- Closes the top of a watertight box on a pool robot. People must be able to see through it whether water has got in.
- Box flange: 220 x 122 mm, corners R31, around an opening of 182 x 84 mm. A rubber cord stands 0.6 mm proud of it.
- M3 threads in the flange, from the centre: (0, ±54), (±47, ±54), (±96, ±47), (±103, 0).
- A battery ends 2.2 mm below the flange's face, with soft foam between.
- Water presses with 0.2 bar at 2 m depth. Inside pressure can reach 0.1 bar, which pulls each screw with 14 N.
- Opened now and then by students. Ten a year.

It must be clear and survive students with screwdrivers. Acrylic is clear too but cracks easily at screw holes, so I choose polycarbonate sheet, routed to outline.

Thickness follows from the 84 mm span. At 4 mm, 0.2 bar gives 0.62 x 0.0196 x 84² / 4² = 5.4 MPa, far below what the material stands. The middle sinks about 0.8 mm, which the foam over the battery takes up within its 2.2 mm.

The underside is plain. The groove is in the flange, so the lid only has to be flat, and the sheet's own surface seals.

The outline follows the flange. Twelve holes of 3.4 mm leave play for the screws, with at least 5 mm of sheet outside each. The upper edge has a 0.5 mm chamfer for the hands.

CAD program (FreeCAD, mm):

```python
"""Lid."""

import FreeCAD as App
import Part
from FreeCAD import Vector
from math import cos, radians

SIDES = (-1, 1)  # starboard, port
M3_CLEAR = 3.4
CORNER_X, CORNER_Y = 79, 30
BOLT_R = 24
FLANGE_R = 31
LID_T, LID_EDGE, BOLT_PITCH = 4, 0.5, 47
BOLT_CORNER = BOLT_R * cos(radians(45))
LID_BOLTS = (
    [(x, s * (CORNER_Y + BOLT_R)) for s in SIDES for x in (-BOLT_PITCH, 0, BOLT_PITCH)]
    + [(e * (CORNER_X + BOLT_CORNER), s * (CORNER_Y + BOLT_CORNER)) for e in SIDES for s in SIDES]
    + [(e * (CORNER_X + BOLT_R), 0) for e in SIDES]
)


def hull_outline(radius):
    x, y = CORNER_X, CORNER_Y
    up = Vector(0, 0, 1)
    outline = Part.Wire([
        Part.makeLine(Vector(-x, -y - radius, 0), Vector(x, -y - radius, 0)),
        Part.makeCircle(radius, Vector(x, -y, 0), up, 270, 360),
        Part.makeLine(Vector(x + radius, -y, 0), Vector(x + radius, y, 0)),
        Part.makeCircle(radius, Vector(x, y, 0), up, 0, 90),
        Part.makeLine(Vector(x, y + radius, 0), Vector(-x, y + radius, 0)),
        Part.makeCircle(radius, Vector(-x, y, 0), up, 90, 180),
        Part.makeLine(Vector(-x - radius, y, 0), Vector(-x - radius, -y, 0)),
        Part.makeCircle(radius, Vector(-x, -y, 0), up, 180, 270),
    ])
    return Part.Face(outline)


lid = hull_outline(FLANGE_R).extrude(Vector(0, 0, LID_T))
top_edges = [e for e in lid.Edges if e.CenterOfMass.z > LID_T - 0.01]
lid = lid.makeChamfer(LID_EDGE, top_edges)
holes = [Part.makeCylinder(M3_CLEAR / 2, LID_T + 2, Vector(x, y, -1)) for x, y in LID_BOLTS]
lid = lid.cut(holes)

result = lid
Part.show(result)
```
